A robot's vertical ram is fed with tubes from above by a small energy chain. The chain's last pin must sit 160 mm above the ram's top, so we need an extension that carries it there.

The ram is a hollow aluminium section, 44 mm wide and 32 mm deep, with corners of radius 4. Its side walls are 8 mm thick, its front wall 3 mm. Its rear carries a rail, and a guide block passes 2.3 mm behind the rear face; stay forward of that face.

The chain is 32 mm wide, with its width along the ram's depth. Its end bracket lies flat against a surface in line with the ram's left side, facing inward, and takes two M4 screws 130 and 96 mm above the ram's top, 17 mm behind the ram's front face. Four 6 mm tubes and a cable run from it down into the ram. Chain and tubes put about 0.5 kg on the part, at up to 110 m/s². Quantity: 60 a year.

At 110 m/s² the part's own mass loads the lift drive too, so I fold it from 2 mm 5052-H32 sheet. It weighs about 0.12 kg; in steel it would be three times that. The chain adds 0.5 x 110 = 55 N.

The shape is a U, 48 mm wide outside, that slips over the ram's front and both sides. It overlaps the ram by 45 mm and rises 166 mm above it. Two M5 screws on each side go into the ram's 8 mm walls, which hold a thread better than the 3 mm front. The rear stays open and ends 2 mm short of the ram's rear face, so the guide block passes freely.

The left wall's inner face is flush with the ram's side and takes the chain's bracket. Opposite its two screws, 15 mm holes in the right wall let a screw and key through. A third such hole sits below them, and the front has three 11 mm holes.

The front wall stands 1.5 mm off the ram, so that the bracket lies flat. The bracket is as wide as the chain, and its front edge comes to 1 mm behind the line of the ram's front face. If the wall lay against the ram, its bend of inner radius 2 mm would hold that edge off by 0.3 mm. Now the edge is 2.5 mm from the wall, 0.5 mm clear of the bend, and the bracket is used as it is bought. The screws in the sides hold the part, so the front needn't touch the ram.

The part in FreeCAD (millimetres):

```python
"""Chain riser."""

import FreeCAD as App
import Part
from FreeCAD import Vector

X, Y, Z = Vector(1, 0, 0), Vector(0, 1, 0), Vector(0, 0, 1)


def around(middle, size):
    return (middle - size / 2, middle + size / 2)


def mid(pair):
    return (pair[0] + pair[1]) / 2


def wider(pair, by):
    return (pair[0] - by, pair[1] + by)


def grid(xs, ys, zs):
    return [Vector(x, y, z) for x in xs for y in ys for z in zs]


CLEAR = {4: 4.5, 5: 5.5}
PANEL = 2
ARM_X = -30
RAM_X = around(ARM_X, 44)
RAM_Y = (-697, -665)
RAM_Z = (276, 1130)
RISER_Z, RISER_BACK, RISER_SCREW_Z = (1085, 1296), -667, (1097, 1118)
RISER_HOLE_Z, RISER_HOLES = (1260, 1226, 1192), (11, 15)
RISER_OFF = 1.5  # the front wall stands so far off the ram, which keeps its bend clear of the chain's bracket
WRIST_Y = mid(RAM_Y)
CHAIN_FOOT = 0.5
CHAIN_HEIGHT = 25
CHAIN_MOVING = Vector(RAM_X[0] + 12.5 + CHAIN_FOOT, -680, 1290)
CHAIN_SCREWS = (30, 64)
ORIGIN = Vector(ARM_X, WRIST_Y, RAM_Z[1])


def rounded_block(xs, ys, zs, radius):
    """A block whose two upright edges at the front are rounded."""
    block = Part.makeBox(xs[1] - xs[0], ys[1] - ys[0], zs[1] - zs[0], Vector(xs[0], ys[0], zs[0]))
    edges = [e for e in block.Edges
             if abs(e.Vertexes[0].Z - e.Vertexes[-1].Z) > 1 and abs(e.CenterOfMass.y - ys[0]) < 0.01]
    return block.makeFillet(radius, edges)


def holes(points, way, d, depth):
    """Drills that enter at the points and run 1 mm over at both ends."""
    return [Part.makeCylinder(d / 2, depth + 2, p - way, way) for p in points]


def chain_screws():
    """Where the end's screws enter the face that carries it."""
    face_x = CHAIN_MOVING.x - CHAIN_HEIGHT / 2 - CHAIN_FOOT
    return [Vector(face_x, CHAIN_MOVING.y, CHAIN_MOVING.z - along) for along in CHAIN_SCREWS]


(left, right), front = wider(RAM_X, PANEL), RAM_Y[0] - RISER_OFF - PANEL

outside = rounded_block((left, right), (front, RISER_BACK), RISER_Z, 2 * PANEL)
inside = rounded_block(RAM_X, (front + PANEL, RISER_BACK + 10), wider(RISER_Z, 1), PANEL)
riser = outside.cut(inside)

drills = holes(grid((left,), (WRIST_Y,), RISER_SCREW_Z), X, CLEAR[5], right - left)
drills += holes(grid((ARM_X - 6,), (front,), RISER_HOLE_Z), Y, RISER_HOLES[0], PANEL)
drills += holes(grid((right,), (CHAIN_MOVING.y,), RISER_HOLE_Z), -X, RISER_HOLES[1], PANEL)
drills += holes(chain_screws(), -X, CLEAR[4], PANEL)
for drill in drills:
    riser = riser.cut(drill)

result = riser.removeSplitter().translated(-ORIGIN)
Part.show(result)
```
